A 4.6 kg battery, 190 mm long, 146 mm wide and 90 mm high, stands on a robot's bottom plate and must stay put even when the robot lies on its back in a van. From the battery's middle, the plate has 4.5 mm holes 107.5 mm to front and rear and 14 mm to each side, reachable only from below; another plate lies 101 mm above it, and the outer shell leaves 116 mm to the rear. Upright webs, 75 mm to each side of the battery's middle, already keep it from moving sideways. Foam pads, 2 mm thick when squeezed, lie between the battery and whatever holds it, the pack slides in from the rear, and 2,000 sets are built a year.

With the upper plate in the way, nothing can be fastened from above. The strap therefore goes over the battery on the bench, slides in with it, and is screwed from below into four M4 nuts clinched in its feet.

It is a hat section of 2 mm DC01, 50 mm wide, cut by laser, bent four times and zinc plated. Inside it measures 194 x 92 mm: the battery plus 2 mm of squeezed foam at each end and on top. Outside it is 94 mm high, which clears the upper plate by 7 mm, and its feet end 114 mm from the middle.

With the robot on its back, the battery's 45 N pushes one end wall at half height. Taken as a plain cantilever, that is 45 N × 45 mm = 2 N m on a modulus of 33 mm³, or about 60 MPa. DC01 yields at 140 MPa or more. A jolt of the van can treble the load, and a plain cantilever would then see 180 MPa and bend. But the top ties the wall to the other one: as a frame with fixed feet, 92 mm high and 196 mm wide along its middle line, the strap has about 0.6 of that moment at the wall's foot, 3.6 N m or 110 MPa, and holds.

The model, in OpenSCAD:

```openscad
// Battery strap.

$fn = 96;

clinch_hole = 5.4;  // for self-clinching M4 nuts
battery = [146, 190, 90];
pad_squeezed = 2;
strap_t = 2;
strap_w = 50;
strap_foot = 16;
strap_hole = [107.5, 14];
strap_half = battery[1] / 2 + pad_squeezed + strap_t / 2;
strap_h = battery[2] + pad_squeezed + strap_t / 2;
strap_line = [[-strap_half - strap_foot, strap_t / 2], [-strap_half, strap_t / 2], [-strap_half, strap_h],
              [strap_half, strap_h], [strap_half, strap_t / 2], [strap_half + strap_foot, strap_t / 2]];
SIDES = [-1, 1];

function corners(length, width, x = 0, y = 0) =
    [for (i = SIDES, k = SIDES) [x + i * length / 2, y + k * width / 2]];

function direction(a, b) = (b - a) / norm(b - a);
function left(v) = [-v[1], v[0]];

// A right-angled bend at p, from direction a to b, with radius r along the middle line;
// the arc runs at a distance d to the left of that line.
function bend(p, a, b, r, d) =
    [for (q = [0 : 360 / $fn : 90])
        p + (b - a) * r + (r - d * sign(cross(a, b))) * (a * sin(q) - b * cos(q))];

// One side of a folded strip, at a distance d to the left of its middle line.
function strip_side(line, r, d) =
    let (n = len(line) - 1)
    concat(
        [line[0] + d * left(direction(line[0], line[1]))],
        [for (k = [1 : n - 1])
            each bend(line[k], direction(line[k - 1], line[k]), direction(line[k], line[k + 1]), r, d)],
        [line[n] + d * left(direction(line[n - 1], line[n]))]
    );

// A side view (y, z) drawn across the robot.
module across(half) {
    rotate([90, 0, 90])
        linear_extrude(2 * half, center = true)
            children();
}

// A strip t thick, bent along a middle line (y, z) with an inner radius of t.
module folded(line, t, half) {
    one = strip_side(line, 1.5 * t, t / 2);
    other = strip_side(line, 1.5 * t, -t / 2);
    across(half)
        polygon(concat(one, [for (k = [len(other) - 1 : -1 : 0]) other[k]]));
}

// Holes along z, centred on the points.
module holes(d, points, depth = 2000) {
    for (p = points)
        translate(p)
            cylinder(d = d, h = depth, center = true);
}

difference() {
    folded(strap_line, strap_t, strap_w / 2);
    holes(clinch_hole, corners(2 * strap_hole[1], 2 * strap_hole[0]));
}
```
